Each end of an underwater battery housing needs a removable ring that seals into the tube and carries a flat end cap, at 3 MPa outside. Distances run inward from the tube's end face. The tube is 86.5 outside and 80.14 in the bore, widened to 81.54 down to 6.9, from where a cone closes to the bore at 8.4. At 5.2 it has a channel 3 wide, 83.74 across at its root, for a 2.6 mm nylon cord fed in from outside, and at the lowest point of its rim a slot 3 wide and 4.5 long to fix the angle. The cap is 88.9 across, with a pilot of 61.8, 2 long, and six M3 screws on an 83.6 mm circle. The battery's sled reaches in from the tube's side with a lug 19.4 across, 25 below the axis, 6 deep. The ring must come out with a plain blade on a boat. 100 a year.

Sealing faces and grooves call for turned 6061, anodised. The plug is 79.95 across and 19.1 long, which leaves room for two O-rings behind the cord. Their groove roots lie 2.08 from the tube's bore and squeeze a 2.62 cord by 21%. A third ring, in a face groove 2.0 deep, seals the cap by 24%.

The locking groove goes 1.2 below the bore line; with the tube's share it makes a 3 × 3 channel for the 2.6 cord. A 2.5 mm hole takes a key pin for the slot.

The rim is 7.9 thick and tapped right through. That is safe, because the screws lie outside the face seal. The 62 opening guides the cap's pilot. A notch 20 across and 7 deep receives the lug and leaves 3.0 under the inner O-ring groove: 3 × 38 / 3 = 38 MPa there. Four slots 2 deep under the rim let a blade in.

The part in CadQuery (millimetres):

```python
"""Battery flange. z = 0 is the tube's end face and z points out of the tube, so distances into the tube are negative; -y is down."""

import cadquery as cq

BORE = 80.14
FLANGE = 88.9
PLUG = 79.95
OPENING = 62
SCREW_R = 41.8
FACE_RING = 69.5
PLUG_L = 19.1
RIM_L = 7.9
CAP_SCREWS = 6
GROOVE_W = 3.6
RADIAL_GLAND = 2.08
FACE_GLAND = 2
RADIAL_RINGS_Z = (-10, -15)
LOCK_Z = -5.2
LOCK_GROOVE = 3
LOCK_IN = 1.2
PRY_SLOT, PRY_ANGLES = (14, 8, 2), (30, 150, 210, 330)  # in the flange's rim, for a blade to lever it out: long, wide, deep
KEY_D = 2.5
KEY_L = 8
KEY_Z = -1.9
KEY_PROUD = 3
NOTCH_AT = (0, -25)
NOTCH_D = 20
NOTCH_DEPTH = 7


def groove(radius, root, middle, width):
    return [(radius, middle - width / 2), (root, middle - width / 2), (root, middle + width / 2), (radius, middle + width / 2)]


def flange_section():
    r = PLUG / 2
    seals = [p for z in reversed(RADIAL_RINGS_Z) for p in groove(r, BORE / 2 - RADIAL_GLAND, z, GROOVE_W)]
    return [(OPENING / 2, -PLUG_L), (r - 0.6, -PLUG_L), (r, 1.2 - PLUG_L), *seals, *groove(r, BORE / 2 - LOCK_IN, LOCK_Z, LOCK_GROOVE),
            (r, 0), (FLANGE / 2, 0), (FLANGE / 2, RIM_L), (OPENING / 2, RIM_L)]


part = cq.Workplane("XZ").polyline(flange_section()).close().revolve(360, (0, 0, 0), (0, 1, 0))

face_groove = (
    cq.Workplane("XY", origin=(0, 0, RIM_L))
    .circle(FACE_RING / 2 + GROOVE_W)
    .circle(FACE_RING / 2)
    .extrude(-FACE_GLAND)
)
cap_screws = cq.Workplane("XY").polarArray(SCREW_R, 0, 360, CAP_SCREWS).circle(3 / 2).extrude(RIM_L)
key_hole = cq.Workplane("XZ", origin=(0, -PLUG / 2, KEY_Z)).circle(KEY_D / 2).extrude(-(KEY_L - KEY_PROUD + 0.5))
part = part.cut(face_groove).cut(cap_screws).cut(key_hole)

for angle in PRY_ANGLES:
    pry_slot = (
        cq.Workplane("XY")
        .transformed(rotate=(0, 0, angle))
        .center((BORE + PRY_SLOT[1]) / 2 + 0.2, 0)
        .slot2D(PRY_SLOT[0], PRY_SLOT[1], 90)
        .extrude(PRY_SLOT[2])
    )
    part = part.cut(pry_slot)

notch = cq.Workplane("XY", origin=(0, 0, -PLUG_L)).moveTo(*NOTCH_AT).circle(NOTCH_D / 2).extrude(NOTCH_DEPTH)

result = part.cut(notch)
```
